This part closes the top of a telescopic camera mast and carries the spindle on which the camera head turns. Datum: centre of the mast tube's top, x forward, y left, z up.

- Tube: 60 mm square, 3 mm wall. Countersunk M4 holes in its left and right walls at x ±16, z -7.
- At its lowest the part sinks 4 mm into a sleeve with a 71 mm square bore, whose back and right walls carry glide tape 0.5 mm thick right up to the top. It must also rest on the end of a 70 mm column round the tube.
- Spindle: 56 mm foot, 30 mm pilot 2 mm long, four M4 screws on a 43 mm circle (on x and y) that reach 11 mm past the foot. Cables pass down its middle.
- Head: 4.9 kg, tipping moment 3 N m.
- Pan stop: a housing turns 1 mm above the spindle's seat, with an arc groove 6 mm wide and 4 deep at radius 31. A fixed stop at 135 degrees from x must reach 3 mm into it and take 5 N m.
- Five a year.

The spindle must stand square on the mast, so its seat, pilot bore and the tube's spigot belong in one solid piece. I mill it from 6061-T6.

The top is a plate 69 mm square and 8 mm thick. It rests on tube and column, and clears the sleeve's bare walls by 1 mm a side. The glide tape takes up half of that at the back and right, which leaves 0.5 mm. A plate as wide as the column, 70 mm, would have no clearance there, and its sharp lower edge could catch the tape's ends. Below it a 53.8 mm square spigot enters the tube's 54 mm bore for 14 mm. That depth puts the side screws at its middle, in M4 threads 9 mm deep.

The 30 mm bore runs right through. It centres the spindle and passes the cables. The four M4 holes run through plate and spigot, so there is more than enough metal for 11 mm of screw.

For the stop I press a 5 x 10 mm dowel into a 4.98 mm hole, 6 mm deep. It then stands out 4 mm: 1 mm of gap and 3 mm in the groove. At 31 mm radius 5 N m is 161 N, which bends the pin to about 33 MPa.

The part in CadQuery (millimetres):

```python
"""Mast cap."""

import math
import cadquery as cq

EDGE, LEAD_IN = 0.5, 0.3  # chamfers of machined pieces, and of milled bores
PITCH = {3: 0.5, 4: 0.7, 5: 0.8, 6: 1, 12: 1.75, 16: 1.5, 20: 1.5, 22: 1.5, 25: 1.5}
PRESS = 0.02
MAST_W = 70
CAP_W = MAST_W - 1  # narrower than the column, to clear the sleeve's glide tape by 0.5
MAST_R = 5
MAST_TOP = 590
CAP_T, CAP_SPIGOT, CAP_SPIGOT_L, CAP_SPIGOT_R, CAP_SCREW_X, CAP_SCREW_DROP, CAP_THREAD = 8, 53.8, 14, 3, (-16, 16), 7, 9
TILT_Z = 772
SPINDLE_AT = MAST_TOP + CAP_T - TILT_Z
SPINDLE_PCD = 43
SPINDLE_PILOT = 30
PAN_HOUSING_AT = SPINDLE_AT + 1
LIMIT_PIN = 5
LIMIT_LAP = 3
PAN_LIMIT_R = 31
PAN_LIMIT_ANGLE = 135
PAN_LIMIT_L = 10
PAN_LIMIT_DEPTH = PAN_LIMIT_L - LIMIT_LAP - (PAN_HOUSING_AT - SPINDLE_AT)


def circle_of(pcd, start=45, count=4):
    return [(pcd / 2 * math.cos(math.radians(start + k * 360 / count)), pcd / 2 * math.sin(math.radians(start + k * 360 / count))) for k in range(count)]


def tapped(part, plane, points, d, depth):
    """A blind tapped hole at each point of the plane, with the tap drill three pitches deeper."""
    return (
        part.copyWorkplane(cq.Workplane(plane))
        .pushPoints(points)
        .hole(d, depth)
        .pushPoints(points)
        .hole(d - PITCH[d], depth + 3 * PITCH[d])
    )


PAN_LIMIT_AT = circle_of(2 * PAN_LIMIT_R, PAN_LIMIT_ANGLE, 1)[0]

spigot = (
    cq.Workplane("XY")
    .rect(CAP_SPIGOT, CAP_SPIGOT)
    .extrude(-CAP_SPIGOT_L)
    .edges("|Z")
    .fillet(CAP_SPIGOT_R)
    .faces("<Z")
    .edges()
    .chamfer(EDGE)
)

cap = (
    cq.Workplane("XY")
    .rect(CAP_W, CAP_W)
    .extrude(CAP_T)
    .edges("|Z")
    .fillet(MAST_R)
    .union(spigot)
)

cap = (
    cap.faces(">Z")
    .workplane(origin=(0, 0, CAP_T))
    .cskHole(SPINDLE_PILOT, SPINDLE_PILOT + 2 * LEAD_IN, 90)
    .pushPoints(circle_of(SPINDLE_PCD, 0))
    .hole(4)
    .pushPoints([PAN_LIMIT_AT])
    .hole(LIMIT_PIN - PRESS, PAN_LIMIT_DEPTH)  # for the pan stop pin
)

for side in (1, -1):
    wall = cq.Plane(origin=(0, side * CAP_SPIGOT / 2, -CAP_SCREW_DROP), xDir=(1, 0, 0), normal=(0, side, 0))
    cap = tapped(cap, wall, [(x, 0) for x in CAP_SCREW_X], 4, CAP_THREAD)

result = cap
```
